- Drives a small slide from an 8 mm air bore, both ways.
- Datum: its front face, which clamps a 7 mm collar; measure rearward.
- The rod's M3 thread enters 4 mm from the front. The piston is tightened from the rear to 0.2 N m, while the rod is held.
- A bought double-acting seal, 8 mm outside, 5 mm inside, 1.4 mm wide, must stay within 5.2 mm of the datum; behind that the bore widens.
- At home a fixed cap lies 7.4 mm behind the datum.
- Air pressure 0.7 MPa gives 35 N; proof is 1.05 MPa.
- Two per unit, so 6,000 a year.

Brass C360 turns quickly and runs kindly against an anodised bore if the seal lets it touch. Lands, groove and thread come from one chucking, so they are concentric; the key socket is broached.

The piston is 7.9 × 6 mm, with 0.05 mm of clearance all round. The seal groove lies 1.3 mm behind the front face, 1.85 mm wide with a 5 mm root. That ends at 3.15 mm, well inside the limit, and leaves 1 mm of brass outside the M3 thread.

The longer rear land, 2.85 mm, holds a hexagon socket 3 mm across and 2 mm deep, which stops short of the groove. Ahead of it remain 4 mm of thread, all used by the rod. Both rims have 0.3 mm chamfers.

The part in build123d (millimetres):

```python
"""Piston, from its rear face. z runs forward, so the brief's datum, the front face, is at z = 6."""

import math
from collections import namedtuple
from build123d import *

Thread = namedtuple("Thread", "d pitch drill mouth clear")  # mouth: across the lead-in; clear: the screw's through hole
M3 = Thread(3, 0.5, 2.5, 3.4, 3.4)
CHIP_ROOM = 1.6  # pitches of drilled hole under a blind thread
DRILL_POINT = 118
LEAD_IN = 0.3
MOUTH_D = 9
PISTON_D, PISTON_L, PISTON_LAND, PISTON_KEY, PISTON_SOCKET = 7.9, 6, 1.3, 3, 2  # the land ahead of the seal; a key socket in the rear face
SEAL_ROOT = 5
SEAL_GROOVE_W = 1.85
SEAL_GROOVE_Z = PISTON_L - PISTON_LAND - SEAL_GROOVE_W
UP = (0, 0, 1)
ON_BASE = (Align.CENTER, Align.CENTER, Align.MIN)
UNDER = (Align.CENTER, Align.CENTER, Align.MAX)


def facing(points, way):
    """Places for holes whose mouths look this way."""
    return Locations(*[Plane(p, z_dir=way).location for p in points])


def point_height(d):
    return d / 2 / math.tan(math.radians(DRILL_POINT / 2))


def drill(d, depth):
    """A blind hole that ends in the drill's point."""
    Cylinder(d / 2, depth, align=UNDER, mode=Mode.SUBTRACT)
    with Locations((0, 0, -depth)):
        Cone(0, d / 2, point_height(d), align=UNDER, mode=Mode.SUBTRACT)


def countersink(mouth, d):
    Cone(d / 2, mouth / 2, (mouth - d) / 2, align=UNDER, mode=Mode.SUBTRACT)


def hole(d, depth, mouth=None):
    Cylinder(d / 2, depth, align=UNDER, mode=Mode.SUBTRACT)
    if mouth:
        countersink(mouth, d)


def tap(thread, depth, blind=False):
    hole(thread.d, depth, thread.mouth)
    if blind:
        drill(thread.drill, depth + CHIP_ROOM * thread.pitch)


def hex_socket(key, top, depth):
    with BuildSketch(Plane.XY.offset(top), mode=Mode.PRIVATE) as hexagon:
        RegularPolygon(key / 2, 6, major_radius=False)
    extrude(hexagon.sketch, amount=-depth, mode=Mode.SUBTRACT)


def half_section(points):
    """The (radius, z) outline of a round piece."""
    with BuildSketch(Plane.XZ, mode=Mode.PRIVATE) as half:
        Polygon(*points, align=None)
    return half.sketch


def groove(root, start, width):
    """A groove round a turned piece."""
    revolve(half_section([(root / 2, start), (MOUTH_D, start), (MOUTH_D, start + width), (root / 2, start + width)]), Axis.Z, mode=Mode.SUBTRACT)


with BuildPart() as piston:
    Cylinder(PISTON_D / 2, PISTON_L, align=ON_BASE)
    chamfer(piston.edges().filter_by(GeomType.CIRCLE), LEAD_IN)
    groove(SEAL_ROOT, SEAL_GROOVE_Z, SEAL_GROOVE_W)
    with facing([(0, 0, PISTON_L)], UP):
        tap(M3, PISTON_L)
    hex_socket(PISTON_KEY, PISTON_SOCKET, PISTON_SOCKET)

result = piston.part
```
